- Keeps the drive pinion on the gearbox shaft of a welding robot's carriage. The shaft points down.
- Shaft: 40 mm diameter, with an M12 thread 28 mm deep in its end.
- Pinion: 0.85 kg, 40 mm bore, keyed; its lower face is flush with the shaft's end. Tooth roots lie on a 72 mm circle.
- Straight teeth, so no steady thrust; the part resists weight, vibration and creep.
- A steel rail support passes 44 mm from the shaft's axis at this level.
- Grease and grinding dust.
- 40 a year.

The pinion hangs on a downward shaft, so something must overlap its face. A 50 mm disc reaches 5 mm past the 40 mm shaft all round. It stays well inside the 72 mm root circle, so it never meets the rack, and it leaves 19 mm to the rail support.

A 13.5 mm hole clears the M12 screw that clamps it to the shaft's end. Shaft and pinion are flush only to within their tolerances. If the pinion stands slightly proud, the disc clamps it; if it ends slightly short, the disc seats on the shaft alone, and the pinion can creep down by the difference but no further. With straight teeth it has only weight and vibration to hold, and 4 mm of S235 is enough.

Forty a year justify no tool: the ring is laser cut from 4 mm sheet, deburred so that it sits flat, and zinc plated.

CAD program (build123d, mm):

```python
"""Pinion washer."""

from build123d import *

CLEAR = {3: 3.4, 4: 4.5, 5: 5.5, 6: 6.6, 8: 9, 10: 11, 12: 13.5, 16: 17.5, 20: 22, 24: 25}  # ISO 273
PINION_WASHER = (50, 4)


def turned(profile):
    """A piece revolved about Z from its half section (radius, z)."""
    with BuildPart() as piece:
        with BuildSketch(Plane.XZ):
            Polygon(*profile, align=None)
        revolve(axis=Axis.Z)
    return piece.part


bore = CLEAR[12]
outside = PINION_WASHER[0]
start = 0
end = PINION_WASHER[1]

result = turned([(bore / 2, start), (outside / 2, start), (outside / 2, end), (bore / 2, end)])
```
